Children must see into this open box, the lower half of a magnesium-air cell on a toy truck's roof. 100,000 a year.

Datum: bay floor, centreline; y rearward, mm.
- Bay: 27.2 wide.
- Side pockets hold the box down: x 13.0 to 15.2, y −20.2 to −14.7, ceiling z 5.7. It enters through their front 2.2, then slides back 3.5 to the stop.
- A sprung floor bump, 0.8 high, must hold it there with its rear foot at y −18.7.
- Magnesium: 18.6 × 23.1 × 0.5, front edge y −11.8, underside z 1.9; tab 4.8 wide at x −4.7, leaving rearward.
- Above it: felt 1.5 thick, then carbon grains of at least 0.85, filled level.
- Copper under the lid: 20.2 × 24.1 × 0.25, underside sunk to z 6.9; tab 4.8 wide at x 4.7, leaving rearward. The lid holds it with two ledges (x ±9.3 to ±11.4, 4 wide at y 0, down to z 5.6) and two stops (2 wide at x ±7, y −13.7 to −12.6, down to z 6.9).
- Lid: underside z 7.4; ahead of y −14.1 a fence along its front and sides comes down to z 5.5, with gaps in the front at x ±8.4 to ±11.55 for the hinge. Pins 1.8, flatted to 1.1, at y −23.5, z 6.1, x ±8.4 to ±11.35, enter with the lid folded back 240°. Four hooks, 3.6 wide at y ±6.2, pull up at z 2.5, x ±11.4 to ±11.85.

Brine is dripped in ahead of the cell; store some spare.

Clear ABS shows the layers and bears the cell's alkali. Walls are 1.1 mm.

The cell is 20.6 × 25.1 mm at its rim, walled to z 7.4 on all sides, so the carbon can be levelled off with the lid open. Notches 0.6 mm deep, too shallow for a grain, pass the copper's tab and the lid's stops, and a bulge in each side wall takes a ledge. Two ribs and a sill carry the magnesium 0.8 mm above the floor; the room below stores about 0.35 ml of brine. Kerbs locate the plate, and its tab leaves over the sill.

Ahead of the cell a well slopes toward a dam; its outer walls end at z 5.5, where the lid's fence meets them; only the hinge eyes rise higher, in the fence's gaps. Three slits of 0.75 mm let brine through, but no 0.85 mm grain.

Two side tabs, 2 mm long, pass the pockets' entry and lock below their ceiling. A cross rib under the well, with its front face at y −18.7, stops behind the bump. Four catches take the lid's hooks.

Each hinge eye is split into an upper and a lower half, side by side, so the mould needs no slide. A 1.3 mm gate passes the pins' flats at the folded-back angle; they also line up with it at 60°.

The model, in FreeCAD:

```python
"""Tray."""

import FreeCAD as App
import Part
from FreeCAD import Vector
from math import acos, asin, cos, pi, radians, sin, sqrt, tan

DRAFT = 0.7
LEAN = tan(radians(DRAFT))
BAY_Z = 58.5
ROOF_Z = 67
CART_HALF, CART_Y, CART_H, SEAM = 13.4, (-22, 13.4), ROOF_Z - BAY_Z, 5.5
CART_WALL, CELL_HALF = 1.1, 10.3
RIM = CART_H - CART_WALL  # the cell's four walls rise to the lid
GUIDE_X = 14.7
GUIDE_Y = (-16.7, -14.7)
HINGE = (-23.5, 6.1)
HINGE_BAR_HALF = 8.4
PIN_D, PIN_FLATS, PIN_PLAY, KNUCKLE_R, KNUCKLE_W = 1.8, 1.1, 0.2, 1.95, 1.4
HINGE_GATE = 210
LATCH_Y = 6.2
LATCH_W = 3.6
CATCH_X = 11.85
CATCH_Z = 2.5
LEDGE_W = 4
STOP_X = 7
STOP_W = 2
SHEET_PLAY, TAB_PLAY = 0.2, 0.1  # round the sheets, and over and under them
TAB_X = 4.7
TAB_W = (4.8, 2.4)
DAM_Y, CELL_BACK = (-13.9, -12.8), CART_Y[1] - CART_WALL
SUMP = 0.8  # the anode lies on ribs and its tab leaves over a sill; the room under it keeps 0.35 ml of spare brine
ANODE_HALF, ANODE_Y, ANODE_T = 9.3, (-11.8, 11.3), 0.5
FABRIC_R = 0.5
SQUEEZE = 0.5  # a third of the fabric: about 6 kPa, or 3 N on the bed
ANODE_Z = CART_WALL + SUMP
FABRIC_Z = ANODE_Z + ANODE_T
COPPER_Z = RIM - SQUEEZE
RIB_Y, RIB_T, POCKET_Z = 6, 0.9, 4
WELL_Z = (3.5, FABRIC_Z + 0.2)  # the filling well's floor falls toward the dam
WEEPS, WEEP_W, WEEP_PITCH = 3, 0.75, 3.5  # slits in the dam, narrower than the smallest grain (0.85)
DETENT_Y = -18.7


def rectangle(u, v):
    return [(u[0], v[0]), (u[1], v[0]), (u[1], v[1]), (u[0], v[1])]


def both_sides(points):
    """Closes the points of one side with their mirror image."""
    return [*points, *[(-x, y) for x, y in reversed(points)]]


def about(middle, width):
    return (middle - width / 2, middle + width / 2)


def facing(face, outward):
    """The face, turned so that its normal points outward."""
    u0, u1, v0, v1 = face.ParameterRange
    if face.normalAt((u0 + u1) / 2, (v0 + v1) / 2).dot(outward) < 0:
        face.reverse()
    return face


def pad(plan, z0, z1, radius=0):
    """The plan at z0, drawn in by the draft on its way up or down to z1.

    The plan is square-cornered and runs counterclockwise. The radius rounds its
    outer corners at z0; its inner corners open into cones.
    """
    up, rise = Vector(0, 0, 1), Vector(0, 0, z1 - z0)
    inset = abs(z1 - z0) * LEAN
    points = [Vector(x, y, z0) for x, y in plan]
    normals = [(b - a).normalize().cross(up) for a, b in zip(points, points[1:] + points[:1])]

    # Each corner is one point, or three points of an arc, at z0 and at z1
    corners, faces = [], []
    for k, point in enumerate(points):
        before, after = normals[k - 1], normals[k]
        out = before + after
        outer = before.cross(after).z > 0
        if outer and not radius:
            corners.append([[point], [point + rise - out * inset]])
            continue
        start = radius if outer else 0
        centre = point - out * start
        corner = []
        for middle, r in ((centre, start), (centre + rise, start - inset)):
            arc = [middle + before * r, middle + out * (r / sqrt(2)), middle + after * r]
            corner.append(arc if r else [middle])
        corners.append(corner)
        side = 0 if outer else -1
        line = Part.LineSegment(corner[0][side], corner[1][side]).toShape()
        faces.append(facing(line.revolve(centre, up, 90).Faces[0], out))

    following = corners[1:] + corners[:1]
    for a, b, normal in zip(corners, following, normals):
        wire = Part.makePolygon([a[0][-1], b[0][0], b[1][0], a[1][-1], a[0][-1]])
        faces.append(facing(Part.Face(wire), normal))
    for level, outward in ((0, rise * -1), (1, rise)):
        edges = []
        for a, b in zip(corners, following):
            if len(a[level]) == 3:
                edges.append(Part.Arc(*a[level]).toShape())
            edges.append(Part.LineSegment(a[level][-1], b[level][0]).toShape())
        faces.append(facing(Part.Face(Part.Wire(edges)), outward))

    shell = Part.makeShell(faces)
    shell.sewShape()
    return Part.makeSolid(shell)


def block(x, y, z):
    return Part.makeBox(x[1] - x[0], y[1] - y[0], z[1] - z[0], Vector(x[0], y[0], z[0]))


def plate(profile, x):
    """A side profile, drawn at x = 0, between two upright faces."""
    face = Part.Face(profile).translated(Vector(x[0], 0, 0))
    return face.extrude(Vector(x[1] - x[0], 0, 0))


def pair(part):
    return [part, part.mirror(Vector(0, 0, 0), Vector(1, 0, 0))]


KNUCKLE_X = [about(HINGE_BAR_HALF + 0.15 + (k + 0.5) * KNUCKLE_W, KNUCKLE_W) for k in range(2)]


def knuckle(upper):
    """Half of the eye for one of the lid's pins, as a side profile about the pin. The upper and the lower half stand side by side."""
    radius, gate, wall = (PIN_D + PIN_PLAY) / 2, (PIN_FLATS + PIN_PLAY) / 2, CART_Y[0] - HINGE[0]
    top = sqrt(KNUCKLE_R**2 - wall**2)
    root = asin(top / KNUCKLE_R)
    turn = radians(HINGE_GATE)
    inner, outer = asin(gate / radius), asin(gate / KNUCKLE_R)  # the gate's half angles

    def at(y, z):
        return Vector(0, HINGE[0] + y, HINGE[1] + z)

    def on(r, angle):
        return at(r * cos(angle), r * sin(angle))

    def arc(r, a, b):
        return Part.Arc(on(r, a), on(r, (a + b) / 2), on(r, b)).toShape()

    def lines(*points):
        return Part.makePolygon(list(points)).Edges

    if upper:
        end = -acos(radius / KNUCKLE_R)
        edges = [
            arc(radius, 0, turn - inner),
            *lines(on(radius, turn - inner), on(KNUCKLE_R, turn - outer)),
            arc(KNUCKLE_R, turn - outer, root),
            *lines(at(wall, top), at(wall + CART_WALL, top), at(wall + CART_WALL, -top), at(wall, -top)),
            arc(KNUCKLE_R, -root, end),
            *lines(on(KNUCKLE_R, end), at(radius, 0)),
        ]
    else:
        edges = [
            arc(radius, turn + inner, 2 * pi),
            *lines(at(radius, 0), at(wall + CART_WALL, 0), at(wall + CART_WALL, -top), at(wall, -top)),
            arc(KNUCKLE_R, 2 * pi - root, turn + outer),
            *lines(on(KNUCKLE_R, turn + outer), on(radius, turn + inner)),
        ]
    return Part.Wire(edges)


def anode_hole():
    """The way out for the anode's tab, behind the sill."""
    return block(about(-TAB_X, TAB_W[0] + 2 * TAB_PLAY), (CELL_BACK - 0.1, CART_Y[1]), (0, FABRIC_Z + 0.15))


def lengthwise(section, y):
    """A cross section (x, z) between two stations."""
    points = [Vector(x, y[0], z) for x, z in section]
    return Part.Face(Part.makePolygon(points + points[:1])).extrude(Vector(0, y[1] - y[0], 0))


def pocket(wall=0):
    """The bay in the cell's side that takes one of the lid's ledges; with a wall, its outside."""
    reach = CART_WALL + SHEET_PLAY
    x, z = CELL_HALF + reach + wall, POCKET_Z + reach - wall * tan(pi / 8)
    inner = CELL_HALF - 0.1
    return lengthwise([(inner, z - (x - inner)), (x, z), (x, RIM), (inner, RIM)], about(0, LEDGE_W + 2 * (SHEET_PLAY + wall)))


def cell_room():
    """What the tray's walls and the dam enclose."""
    room = pad(rectangle((-CELL_HALF, CELL_HALF), (DAM_Y[1], CELL_BACK)), RIM, CART_WALL, FABRIC_R - 0.1)
    return room.fuse(pair(pocket()))


def well_floor(drop=0):
    """The two ends (y, z) of the filling well's floor."""
    return [(CART_Y[0] + CART_WALL, WELL_Z[0] - drop), (DAM_Y[0], WELL_Z[1] - drop)]


def well(level):
    """The room from that level down to the filling well's floor, or up to its underside."""
    front, back = well_floor(CART_WALL if level < WELL_Z[1] else 0)
    room = pad(rectangle((-CELL_HALF, CELL_HALF), (front[0], back[0])), level, SEAM - level)
    side = [Vector(0, y, z) for y, z in (front, back, (back[0], level), (front[0], level), front)]
    return room.common(plate(Part.makePolygon(side), (-CART_HALF, CART_HALF)))


def make_tray():
    front, back = CART_Y
    outer = CELL_HALF + CART_WALL

    # Trough with full-width end walls, the two guide tabs and four catches
    plan = [
        (CART_HALF, front),
        (CART_HALF, front + CART_WALL + 0.3),
        (outer, front + CART_WALL + 0.3),
        (outer, GUIDE_Y[0]),
        (GUIDE_X, GUIDE_Y[0]),
        (GUIDE_X, GUIDE_Y[1]),
        (outer, GUIDE_Y[1]),
        (outer, CELL_BACK - 0.3),
        (CART_HALF, CELL_BACK - 0.3),
        (CART_HALF, back),
    ]
    tray = pad(both_sides(plan), SEAM, 0)
    for y in (-LATCH_Y, LATCH_Y):
        catch = CATCH_X + (SEAM - CATCH_Z) * LEAN
        tray = tray.fuse(pad(rectangle((-catch, catch), about(y, LATCH_W)), SEAM, CATCH_Z))

    # The cell, walled to the lid on all four sides, so that it can be filled open and keeps its carbon shut
    edge = [(outer, DAM_Y[0]), (outer, CELL_BACK - 0.3), (CART_HALF, CELL_BACK - 0.3), (CART_HALF, back)]
    tray = tray.fuse(pad(both_sides(edge), SEAM, RIM))
    tray = tray.fuse(pair(pocket(CART_WALL)))
    tray = tray.cut(cell_room())

    # Notches, shallower than a grain, for the copper's tab and its stops
    notch = (COPPER_Z - TAB_PLAY, RIM)
    tray = tray.cut(block(about(TAB_X, TAB_W[0] + 2 * SHEET_PLAY), (CELL_BACK - 0.1, back), notch))
    tray = tray.cut(pair(block(about(STOP_X, STOP_W + 2 * SHEET_PLAY), (DAM_Y[0], DAM_Y[1] + 0.1), notch)))

    # Ribs carry the anode over the sump and kerbs locate it; its tab leaves over a sill
    low, kerb = (CART_WALL, ANODE_Z), (CART_WALL, FABRIC_Z)
    for y in (-RIB_Y, RIB_Y):
        tray = tray.fuse(block((-CELL_HALF, CELL_HALF), about(y, RIB_T), low))
        tray = tray.fuse(pair(block((ANODE_HALF + TAB_PLAY, CELL_HALF), about(y, RIB_T), kerb)))
    tray = tray.fuse(pair(block(about(TAB_X, RIB_T), (DAM_Y[1], ANODE_Y[0] - TAB_PLAY), kerb)))
    tray = tray.fuse(block(about(TAB_X, RIB_T), (ANODE_Y[1] + TAB_PLAY, CELL_BACK), kerb))
    tray = tray.fuse(block(about(-TAB_X, TAB_W[0] + 2 * CART_WALL), (CELL_BACK - CART_WALL - 0.1, CELL_BACK), low))
    tray = tray.cut(anode_hole())

    # Filling well; the brine runs down its floor and through the dam's slits onto the edge of the fabric
    tray = tray.cut(well(SEAM))
    for k in range(WEEPS):
        x = (k - (WEEPS - 1) / 2) * WEEP_PITCH
        tray = tray.cut(pad(rectangle(about(x, WEEP_W), (DAM_Y[0] - 0.2, DAM_Y[1] + 0.2)), RIM, WELL_Z[1]))

    # The detent's rib, in the hollow under the well
    tray = tray.cut(well(0))
    tray = tray.fuse(block((-CELL_HALF, CELL_HALF), (DETENT_Y, DETENT_Y + CART_WALL), (0, WELL_Z[1])))

    # Hinge knuckles
    for x, upper in zip(KNUCKLE_X, (True, False)):
        tray = tray.fuse(pair(plate(knuckle(upper), x)))
    return tray.removeSplitter()


result = make_tray()
Part.show(result)
```
